Inside the front wall of a drone's drop box, a sliding bolt holds the floor by a lug. This part guides the bolt and carries its actuator, so that cargo never loads the actuator.

Datum: bolt axis at the middle of the lug; x along the bolt, z up.
- Lug: 8 mm wide; it drops away downward. Bolt: 5.9 mm, coming from −x, with its tip at x 11 when shut; it draws back 16 mm.
- Floor: 9 mm below the axis, and it moves.
- Wall: 14.5 mm from the axis. M3 screws at x −60.5 and 31.5, z 16 and 30.
- Actuator: foot 10.5 mm from the axis on the wall side; M3 screws at x −40 and −68, z 11.
- Cover: M3 screws at x −25 and 20, z 24. Its inside is 26.8 mm from the wall.
- Up to 110 N downward on the bolt. 150 a year.

If the bolt were held on one side only, the lug's pull would tilt it in its bore and make it harder to draw. So two blocks, each 8 mm long, guide it on either side of the lug, and each takes about half of the 110 N. The lug has 1.2 mm of play to both, enough for a floor that is shut by hand.

Both blocks grow out of one 4 mm plate, which also carries the actuator. Bolt and actuator are thus lined up by one piece, whatever the thin wall does. The 6 mm bore goes through both blocks in one pass.

The plate stops 0.3 mm above the floor. The blocks stand 20.5 mm from the wall, inside the cover. All eight M3 threads go through the plate, so they are drilled and tapped without blind bottoms.

I mill it from 6061, which is ample for this load.

The part in CadQuery (millimetres):

```python
"""Bolt guide. The origin is the middle of the box's underside; the brief's datum lies at (0, BOLT_Y, BOLT_Z), with the wall toward -y."""

import cadquery as cq

PLATE = 3
PANEL = 1.5
BOX_L = 400
WALL_Z = PLATE + 0.3
LATCH_SCREWS = [(x, z) for x in (-60.5, 31.5) for z in (28, 42)]
BOLT_Y = -184
BOLT_Z = 12
BOLT_D = 6
LATCH_BASE_Y = PANEL - BOX_L / 2
LATCH_BASE_T = 4
HATCH_LUG_W = 8
LUG_PLAY = 1.2
ACTUATOR_FACE = -35
ACTUATOR_L = 38
ACTUATOR_SCREWS = [(x, BOLT_Z + 11) for x in (-40, -68)]
COVER_SCREWS = [(-25, 36), (20, 36)]


def block(x0, x1, y0, y1, z0, z1):
    """A box between its limits."""
    return cq.Workplane("XY", origin=(x0, y0, z0)).box(x1 - x0, y1 - y0, z1 - z0, centered=False)


x0 = ACTUATOR_FACE - ACTUATOR_L
x1 = LATCH_SCREWS[-1][0] + 4.5
top = LATCH_SCREWS[-1][1] + 4.5
threaded = LATCH_SCREWS + COVER_SCREWS

face, gap = LATCH_BASE_Y + LATCH_BASE_T, HATCH_LUG_W / 2 + LUG_PLAY
base = block(x0, x1, LATCH_BASE_Y, face, WALL_Z, top).edges("|Y").fillet(1)
for x in (-gap - 8, gap):
    base = base.union(block(x, x + 8, face, BOLT_Y + 6, WALL_Z, BOLT_Z + 7))

bolt_hole = cq.Workplane("YZ", origin=(-20, BOLT_Y, BOLT_Z)).circle(BOLT_D / 2).extrude(40)
screw_holes = (
    cq.Workplane("XZ", origin=(0, face, 0))
    .pushPoints(ACTUATOR_SCREWS + threaded)
    .circle(3 / 2)
    .extrude(LATCH_BASE_T)
)

result = base.cut(bolt_hole).cut(screw_holes)
```
